A 700 W cartridge, 10 mm across and 115 mm long, must give its heat to air that a fan blows upward through this body, at some 100 m³/h. The datum is the cartridge's axis in the body's front face (x right, y back, z up). The cartridge stands 5 mm out in front, and its flange takes an M3 screw at x 13. A cut-out needs a flat seat 18 mm across at x -25, with M3 screws at x -37 and -13. A fuse in a sleeve 6 mm across and 34 mm long beds 1.2 mm deep at x 24, z 10.5, under a clip screwed at x 24; all screws are at z 0. Four rubber caps with 4.8 mm bores carry the body at y 3.7 and 108.7, z 0, their bore floors at x ±57.7. The housing leaves x ±61, z -19 to +18 and y to 117, but beyond x ±47 only the caps' room before y 12 and after y 101. 20,000 are made a year.

At 20,000 a year a die casting in A380 gives fins, spine and lugs in one shot. It parts at mid height, so the gaps are only 14 mm deep in each die half. The fins taper from 2.2 to 1.6 mm, and the gaps are 2.5 mm at their narrowest.

Twenty-two fins give about 0.12 m². The middle 18 are 116 mm wide; the outer two at each end stop at 89 mm, which leaves the corners free for the caps. Lugs of 5 mm grip in the 4.8 mm bores.

All precise features lie on the front face, so one set-up does them: facing, the fuse's groove, four M3 threads and the 10 mm bore, for close contact with the cartridge. Its cored hole narrows to 6.8 mm midway, so it is drilled through to 9.8 mm and then reamed. The faced plate is only 3 mm thick. Bridges to the next fin let the screw holes run 8 mm deep and also root the lugs.

The model, in build123d:

```python
"""Finned body. The origin is on the bore's axis, 56.2 mm behind the front face, where the brief has its datum."""

from math import radians, tan
from build123d import *

EDGE_R = 0.8
RIB_DRAFT = 0.5
PLAY = 0.2
FAN_PITCH = 105
FINS, FIN_PITCH, FIN_T, FIN_H, FIN_DRAFT, ROOT_R = 22, 4.7, 2.2, 28, 1.3, 1
FIN_SPAN, SHORT_FINS, SPINE = 116, 2, 20  # the outer fins are as short as the end plates
END_Y, END_T, END_W, FACING = 55, 3.6, 89, 0.6  # end plates; the front one is faced for the cut-outs
LUG_D, LUG_X, LUG_Y, BRIDGE = 5, 57.7, FAN_PITCH / 2, 7  # lugs and screws sit in bridges from the plates to the next fins
CORED = 9.4
BORE = 10
LEAD_IN = 0.3
CAST_END = END_Y + END_T / 2
PAD = FACING - CAST_END
TAPPED = -PAD - (FINS - 1) * FIN_PITCH / 2 + FIN_T / 2
FLANGE_X = 13
FUSE_D, FUSE_L, FUSE_UP, FUSE_SUNK = 6, 34, 10.5, 1.2  # a 4 x 11 can and its crimps in a sleeve, bedded in a groove
CLIP_X = 24
M3 = 3
CUTOUT_PITCH = 24  # between the screws
CUTOUT_X = -25
PAD_SCREWS = [CUTOUT_X - CUTOUT_PITCH / 2, CUTOUT_X + CUTOUT_PITCH / 2, FLANGE_X, CLIP_X]
SIDES = (-1, 1)
CORNERS = [(sx, sy) for sy in SIDES for sx in SIDES]
ON_BASE = (Align.CENTER, Align.CENTER, Align.MIN)


def block(x, y, wide, long, root, tip, draft=RIB_DRAFT):
    """A rib or pocket that narrows from the height root to the height tip."""
    with BuildPart() as part:
        with BuildSketch(Plane((x, y, root), (1, 0, 0), (0, 0, tip - root))):
            Rectangle(wide, long)
        extrude(amount=abs(tip - root), taper=draft)
    return part.part


def post(x, y, d, root, tip, draft=RIB_DRAFT):
    """A boss or cored hole that narrows from the height root to the height tip."""
    with BuildPart() as part:
        with Locations(Plane((x, y, root), (1, 0, 0), (0, 0, tip - root))):
            Cone(d / 2, d / 2 - abs(tip - root) * tan(radians(draft)), abs(tip - root), align=ON_BASE)
    return part.part


def finned_casting():
    """The finned body as it leaves the die."""
    lug_root = (END_W - BRIDGE) / 2
    with BuildPart() as body:
        with BuildSketch():
            with GridLocations(0, FIN_PITCH, 1, FINS):
                Rectangle(END_W, FIN_T)
            with GridLocations(0, FIN_PITCH, 1, FINS - 2 * SHORT_FINS):
                Rectangle(FIN_SPAN, FIN_T)
            with GridLocations(0, 2 * END_Y, 1, 2):
                Rectangle(END_W, END_T)
        extrude(amount=FIN_H / 2, taper=FIN_DRAFT)
        with Locations(Plane.XZ):
            Cylinder(SPINE / 2, 2 * END_Y, 180, align=(Align.CENTER, Align.MIN, Align.CENTER))
        fillet([e for e in body.edges() if e.geom_type != GeomType.LINE and abs(e.center().X) < 1], ROOT_R)
        bridges = [(sx * lug_root, sy * LUG_Y) for sx, sy in CORNERS] + [(x, -LUG_Y) for x in PAD_SCREWS]
        add([block(x, y, BRIDGE, BRIDGE, 0, BRIDGE / 2, FIN_DRAFT) for x, y in bridges])
        fillet([e for e in body.edges(Select.NEW) if e.center().Z > EDGE_R and FLANGE_X + BRIDGE < abs(e.center().X) < lug_root + 1], EDGE_R)
        mirror(about=Plane.XY)
        with GridLocations(lug_root + LUG_X, 2 * LUG_Y, 2, 2):
            Cylinder(LUG_D / 2, LUG_X - lug_root, rotation=(0, 90, 0))
        chamfer([e for e in body.edges().filter_by(GeomType.CIRCLE) if abs(e.center().X) > LUG_X - 1], 2 * LEAD_IN)
        for s in SIDES:
            with Locations(Plane((0, s * CAST_END, 0), (1, 0, 0), (0, -s, 0))):
                add(post(0, 0, CORED, 0, CAST_END, FIN_DRAFT), mode=Mode.SUBTRACT)
    return body.part


fuse = (CLIP_X, PAD + FUSE_SUNK - FUSE_D / 2, FUSE_UP)
face = Plane.XZ.offset(-PAD)
with BuildPart() as body:
    add(finned_casting())
    split(bisect_by=face, keep=Keep.BOTTOM)
    with Locations(face):
        CounterSinkHole(BORE / 2, BORE / 2 + LEAD_IN, counter_sink_angle=90)
        with Locations([(x, 0) for x in PAD_SCREWS]):
            Hole(M3 / 2, TAPPED + PLAY)
    with BuildSketch(Plane(fuse)):
        SlotCenterToCenter(FUSE_L, FUSE_D)
        split(bisect_by=Plane.XZ)
    revolve(axis=Axis(fuse, (1, 0, 0)), mode=Mode.SUBTRACT)

result = body.part
```
